We need a support for the free end of a ball screw. It carries only 4 N of screw weight, but should survive a 100 N knock along the shaft. The shaft grows or shrinks up to 0.2 mm with temperature.

x 0 is the body's end face, positive outwards; heights are from the shaft's axis. The bearing, 22 outside and 6 wide, is centred on x 0. The body has a pocket 60 wide from x -22 to 0, its floor at -29, with M5 threads at x -6.5, 24.5 either side. The support is aligned sideways there.

A nut flange on the same axis comes to x -4 at the very most. It is 48 in diameter with its underside cut flat at -20, and four 8.5 mm screw heads on a 38 circle, at 45°, stand 5 mm beyond it. Outside, an end plate closes the body at x 0, with a recess 42 wide and 5 deep around the shaft, from height -30.5 to 19.5.

Make 600 a year.

Room sets the shape, not load. The screw heads pass around the bearing, so the eye must stay within a radius of 19 - 4.25 = 14.75 mm. It is 27 mm in diameter, which leaves 2.5 mm of wall round the bearing and 1.25 mm to the heads.

The eye is 8 mm thick, from x -4, the flange's furthest place, to 4. The 6 mm bearing can slide 1 mm each way, ample for 0.2 mm of expansion. Its back reaches into the end plate's recess without touching.

A neck 16 x 8 mm passes between the lower heads. A 100 N knock, 21 mm above the foot, gives 2,100 / 171 = 12 MPa. The foot is 8 mm thick, 1 mm under the flange, and 59.4 mm wide, so the pocket lets it move the 0.25 mm either way that its screw holes allow for alignment.

Milled 6061-T6 suits this stepped shape; outline and bearing bore come from the same set-up.

The part in OpenSCAD (millimetres):

```openscad
/*
Idle support. The foot stands on the base's end; the eye is set back into the end plate's niche.

The body's end face, the brief's x 0, is x = 730 here, and the shaft's axis is z = 38.
*/

$fn = 96;
eps = 0.01;

LENGTH = 740;
HEIGHT = 73;
PLATE_T = 10;
AXIS_Z = 38;  // screw and motor axis
CLEAR = 5.5;  // M5
LEAD_IN = 0.5;
EDGE_BREAK = 0.3;
STROKE = 450;
OVERTRAVEL = 10;
SADDLE_L = 95;
BUFFER_H = 20;
BUFFER_GIVE = 8;  // all metal stays so far apart when the buffers are met
X_MAX = LENGTH - PLATE_T - BUFFER_H - SADDLE_L / 2;
X_MIN = X_MAX - STROKE - 2 * OVERTRAVEL;
SCREW_X = 193;
NUT_L = 47;
FLANGE_T = 10;
NUT_X = SCREW_X + BUFFER_GIVE + NUT_L - FLANGE_T - X_MIN;  // the flange's seat, from the saddle's middle
IDLE_D = 22;
IDLE_X0 = 718;  // the foot
IDLE_T = 11;
IDLE_W = 60;
IDLE_FOOT_T = 8;
IDLE_HEEL_W = 28;
IDLE_NECK_W = 16;
IDLE_ROOT_R = 3.2;
EYE_D = 27;  // the flange screws' heads pass outside eye and neck
EYE_T = 8;
EYE_X0 = X_MAX + BUFFER_GIVE + NUT_X + FLANGE_T;
IDLE_Z0 = 9;
IDLE_PLAY = 0.6;  // in its pocket: it is set sideways with the saddle run up to it
IDLE_SCREW_Y = 24.5;
SIDES = [-1, 1];
IDLE_XY = [for (s = SIDES) [IDLE_X0 + IDLE_T / 2, s * IDLE_SCREW_Y]];
TO_MINUS_X = [0, -90, 0];

// A hole down from the origin, open at both ends.
module through(d, deep) {
    translate([0, 0, -deep - eps])
        cylinder(d = d, h = deep + 2 * eps);
}

// A 90 degree lead-in at the mouth of a hole.
module countersunk(d, mouth) {
    deep = (mouth - d) / 2;
    translate([0, 0, -deep - eps])
        cylinder(r1 = d / 2 - eps, r2 = mouth / 2 + eps, h = deep + 2 * eps);
}

// A whole outline from its half at y > 0.
function mirrored(half) =
    concat(half, [for (i = [len(half) - 1 : -1 : 0]) [-half[i][0], half[i][1]]]);

module idle_outline() {
    foot = IDLE_W / 2 - IDLE_PLAY / 2;
    neck = IDLE_NECK_W / 2;
    half = [
        [foot - EDGE_BREAK, IDLE_Z0],
        [foot, IDLE_Z0 + EDGE_BREAK],
        [foot, IDLE_Z0 + IDLE_FOOT_T],
        [neck, IDLE_Z0 + IDLE_FOOT_T],
        [neck, AXIS_Z]
    ];
    // rounds the neck's inner corners, at the foot and at the eye
    offset(r = -IDLE_ROOT_R) offset(delta = IDLE_ROOT_R) {
        polygon(mirrored(half));
        translate([0, AXIS_Z]) circle(d = EYE_D);
    }
}

difference() {
    translate([IDLE_X0, 0, 0])
        rotate([90, 0, 90])
            linear_extrude(height = EYE_X0 + EYE_T - IDLE_X0)
                idle_outline();

    // the ball nut's flange passes over the foot
    translate([IDLE_X0 - eps, -IDLE_W / 2, IDLE_Z0 + IDLE_FOOT_T])
        cube([EYE_X0 - IDLE_X0 + eps, IDLE_W, HEIGHT]);

    // the foot's ends stay in front of the end plate
    for (s = SIDES)
        translate([IDLE_X0 + IDLE_T, s * (IDLE_W + IDLE_HEEL_W) / 2 - IDLE_W / 2, -HEIGHT / 2])
            cube([EYE_T, IDLE_W, HEIGHT]);

    // H7, through: the 6900's outer ring floats in it
    translate([EYE_X0, 0, AXIS_Z]) rotate(TO_MINUS_X) {
        through(IDLE_D, EYE_T);
        countersunk(IDLE_D, IDLE_D + 2 * LEAD_IN);
    }

    for (p = IDLE_XY)
        translate([p[0], p[1], IDLE_Z0 + IDLE_FOOT_T])
            through(CLEAR, IDLE_FOOT_T);
}
```
